- Two of these, side by side, hold the rear eye of the actuator that lifts a robot's deck. 400 a year.
- Stands on a 40 mm square steel box tube with 3 mm walls, whose flat top is 31 mm wide between its corner radii.
- Pin: 12 mm shoulder screw with a 40 mm shoulder, its axis 33.1 mm above the tube's top and over the tube's middle.
- Actuator eye: 22.6 mm wide, between the two lugs, whose inner faces are 23.6 mm apart.
- The actuator's gear case begins 18 mm in front of the pin's axis and reaches across both lugs.
- Load: 5,000 N peak along the actuator, shared by the pair, square to the pin and level with the tube's top. The actuator tilts by about one degree.
- Indoors, inside the base, with some damp from below.

The thrust acts 33.1 mm above the tube, so the lug is a short cantilever and its root decides. I cut it from 8 mm mild steel plate: two lugs and the 23.6 mm gap make 39.6 mm, which suits the 40 mm shoulder.

The width is 28 mm from foot to eye. That stays on the tube's 31 mm flat, and its 14 mm half-width leaves 4 mm to the gear case. At the peak each lug takes 2,500 N × 33.1 mm = 83 N·m on 8 × 28² / 6 = 1,045 mm³, so 79 MPa of 235.

The top is a plain round eye with 8 mm of steel round the 12 mm bore. Laser cutting gives the outline without a tool. Welding would pull two finished bores out of line, so both are reamed together once the lugs are on the tube, and stay bare when it is coated.

The model, in CadQuery:

```python
"""Anchor lug. Its origin lies on the pin's axis, in one face of the plate; y points up, and the foot meets the tube's top at y = -33.1."""

import math
import cadquery as cq

FLOOR_T = 4
FLOOR_Z = 30
FLOOR_TOP = FLOOR_Z + FLOOR_T
LIFT = 50
CRANK_Z = 192
CRANK_R = 75
LEVER_R = 90
CRANK_DIP = math.degrees(math.asin(LIFT / 2 / CRANK_R))  # as drawn, with the deck down
EYE_D = 28
LINK_T = 8
PIN_D = 12
BEAM = 40


def cos(angle):
    return math.cos(math.radians(angle))


TIE_PIN_Z = CRANK_Z - LEVER_R * cos(CRANK_DIP)
foot = FLOOR_TOP + BEAM - TIE_PIN_Z
bore = PIN_D
root = EYE_D

eye = (
    cq.Workplane("XY")
    .moveTo(-EYE_D / 2, 0)
    .lineTo(-root / 2, foot)
    .lineTo(root / 2, foot)
    .lineTo(EYE_D / 2, 0)
    .threePointArc((0, EYE_D / 2), (-EYE_D / 2, 0))
    .close()
    .moveTo(0, 0)
    .circle(bore / 2)
    .extrude(LINK_T)
)

result = eye
```
